Students will wind our lab jack past its top. Design the stop that catches the lift nut, so that the force stays within the screw. One per jack, 50 a year.

It sits on the plain end of the lift screw, 7.94 mm in diameter. Measure from the face of the crossbar at that end, which does not turn and must not be touched. The plain part runs from there to 43 mm, where an M12 thread begins. A 3 mm cross hole in it lies at 4.5 mm, for a spring pin 12 mm long. The brass nut comes along the thread and must stop with its face at 42.5 mm. That face is 15 mm across, with a 12 mm threaded hole in it.

A hand that turns the knob with 2 N m, twice the working torque, presses the nut on with about 1,600 N.

The cross hole lies far from where the nut must stop, so the stop becomes a sleeve that spans the distance. It is 42 mm long: it starts 0.5 mm clear of the crossbar and ends at 42.5 mm, just short of the thread.

The outside has to be larger than the nut's 12 mm hole, or the sleeve would enter the thread and jam. At 14 mm it meets the flat face around the hole, and the 12 mm pin stays below the surface.

The pin carries all of the 1,600 N. It ends 1 mm below the surface, so in the sleeve it bears on two walls over 2 x 3 mm each, which gives 133 MPa. Stainless 303 takes that.

I turn the sleeve with an 8 mm bore and 0.3 mm chamfers, and drill the 3 mm hole 4 mm from one end. It is then passivated.

CAD program (build123d, mm):

```python
"""Stop ring. z = 0 is its end toward the crossbar, 0.5 mm from the crossbar's face."""

from build123d import *

LEAD_IN = 0.3
END_D = 8
STOP_D = 14
STOP_L = 42
STOP_PIN_D = 3
STOP_PIN_AT = 4
HANGING = (Align.CENTER, Align.CENTER, Align.MAX)
CENTRE = [(0, 0)]


def top(z):
    return Plane.XY.offset(z)


def bottom(z):
    return Plane((0, 0, z), (1, 0, 0), (0, 0, -1))


def side(way, offset, z):
    """The face that looks along +y or -y; points on it are measured from height z."""
    return Plane((0, way * offset, z), (1, 0, 0), (0, way, 0))


def holes(face, points, d, depth=None):
    with Locations(face), Locations(*points):
        Hole(d / 2, depth)


def lead_in(face, points, d):
    with Locations(face), Locations(*points):
        Cone(d / 2 - LEAD_IN, d / 2 + LEAD_IN, 2 * LEAD_IN, align=HANGING, mode=Mode.SUBTRACT)


def turned(outline):
    """Revolves an outline of (diameter, z) about z."""
    with BuildSketch(Plane.XZ, mode=Mode.PRIVATE) as section:
        Polygon((0, outline[0][1]), *[(d / 2, z) for d, z in outline], (0, outline[-1][1]), align=None)
    revolve(section.sketch, Axis.Z)


def land(d, z0, z1, start=0.0, end=0.0):
    """One diameter of a turned outline, with a chamfer at either end."""
    return ([(d - 2 * start, z0)] if start else []) + [(d, z0 + start), (d, z1 - end)] + ([(d - 2 * end, z1)] if end else [])


def ring(bore, d, length, edge=0.0):
    with BuildPart() as part:
        turned(land(d, 0, length, edge, edge))
        holes(top(length), CENTRE, bore)
        if edge:
            lead_in(top(length), CENTRE, bore)
            lead_in(bottom(0), CENTRE, bore)
    return part.part


with BuildPart() as part:
    add(ring(END_D, STOP_D, STOP_L, LEAD_IN))
    holes(side(1, STOP_D / 2, STOP_PIN_AT), CENTRE, STOP_PIN_D)

result = part.part
```
